- Job: the face on which a model loader's detachable bucket seats.
- Datum: the tool pin on the centreline; x forward, y sideways, z up.
- Bucket: its flat back lies at x = 17. Two hooks, 6 mm wide at y = ±37, grip a top edge at z = 29. A tab 22 mm wide passes to the rear between z = 5 and 7.
- Behind: four ribs, 2 mm thick at y = ±14.75 and ±24.25, meet the plate from z = -0.5 to 19.5. A screw bar, 21 mm wide, sits on its back from z = 8.5 up.
- At full roll-back, two cylinders 11.6 mm across at y = ±19.5 come down to z = 21 and touch the plate's plane.
- Load: up to 76 N at each hook, forward or back.
- Environment: wet sand. Number: 300 a year.

Everything meets this plate on a flat face or an edge, so it is one flat piece of 2 mm 304 stainless, laser-cut and welded to the ribs.

It is 90 mm wide, which leaves 5 mm of edge outside each hook. Two notches in the top, 14 mm wide and 9.5 mm deep, let the cylinders in with 1.2 mm to spare on each side. They end at z = 19.5, level with the ribs. A lower notch, 24 mm wide, clears the bucket's tab by 1 mm at each end and 0.5 mm above.

The notches leave 16.8 mm of height beside the outer ribs. A hook pulls 11.75 mm farther out and bends this strip: 76 x 11.75 / (16.8 x 2² / 6) = 80 N/mm². It pulls at the top edge, 17.9 mm above the strip's middle, and so twists it too: 76 x 17.9 / (0.31 x 16.8 x 2²) = 65 N/mm². Together they make √(80² + 3 x 65²) = 138 N/mm², which 304 carries, as it yields at about 210. The outer corners have 2 mm radii.

The part in build123d (millimetres):

```python
"""Coupler plate. Here x runs from the loader's rear and z from the ground; the tool pin lies at x = 193, z = 17."""

from collections import namedtuple
from math import atan2, cos, degrees, dist, radians, sin, tan
from build123d import *

SIDES = RIGHT, LEFT = -1, 1


def polar(p, length, angle):
    return p[0] + length * cos(radians(angle)), p[1] + length * sin(radians(angle))


def bearing(p, q):
    return degrees(atan2(q[1] - p[1], q[0] - p[0]))


TILT_BASE, TILT_END = (176, 88), (203, 31)
Ram = namedtuple("Ram", "bore rod stroke out stop y base end")  # out: how far it stands extended; stop: the bottom of its bore
TILT = Ram(8, 4, 30, 4.6, 11, 19.5, TILT_BASE, TILT_END)
PLATE_X, PLATE_T, PLATE_Y, PLATE_Z = 208, 2, 45, (19.7, 46)
RAM_NOTCH = (14, 9.5)  # wide and deep, for the tilt cylinders' caps
LATCH_BAR = (8, 21, 6)
LATCH_Z = 25.5


def corners(points, closed=True):
    """Lines (a, b) and arcs (a, middle, b) round a run of corners."""
    marks, n = [], len(points)
    for k, p in enumerate(points):
        if len(p) < 3 or not closed and k in (0, n - 1):
            marks.append([p[:2]])
            continue
        before, after = bearing(points[k - 1], p), bearing(p, points[(k + 1) % n])
        turn = (after - before + 180) % 360 - 180
        hand, reach = (90 if turn > 0 else -90), p[2] * tan(radians(abs(turn)) / 2)
        start = polar(p, -reach, before)
        marks.append([start, polar(polar(start, p[2], before + hand), p[2], before - hand + turn / 2), polar(p, reach, after)])
    run = []
    for k, mark in enumerate(marks):
        run += [tuple(mark)] * (len(mark) == 3)
        if (closed or k < n - 1) and dist(mark[-1], marks[(k + 1) % n][0]) > 1e-6:
            run.append((mark[-1], marks[(k + 1) % n][0]))
    return run


def face(run):
    made = Face(Wire([Edge.make_line(*part) if len(part) == 2 else Edge.make_three_point_arc(*part) for part in run]))
    return made if made.normal_at().Z > 0 else -made


def outline(points):
    return face(corners(points))


low, high = PLATE_Z
with BuildPart() as plate:
    with BuildSketch(Plane.YZ.offset(PLATE_X)):
        add(outline([(-PLATE_Y, low, 2), (PLATE_Y, low, 2), (PLATE_Y, high, 2), (-PLATE_Y, high, 2)]))
        with Locations(*[(s * TILT.y, high) for s in SIDES]):
            RectangleRounded(RAM_NOTCH[0], 2 * RAM_NOTCH[1], 3, mode=Mode.SUBTRACT)  # clear of the tilt cylinders until their pistons bottom
        with Locations((0, low)):
            RectangleRounded(LATCH_BAR[1] + 3, 2 * (LATCH_Z - 1 - low), 1, mode=Mode.SUBTRACT)  # clear of the latch tab
    extrude(amount=PLATE_T)

result = plate.part
```
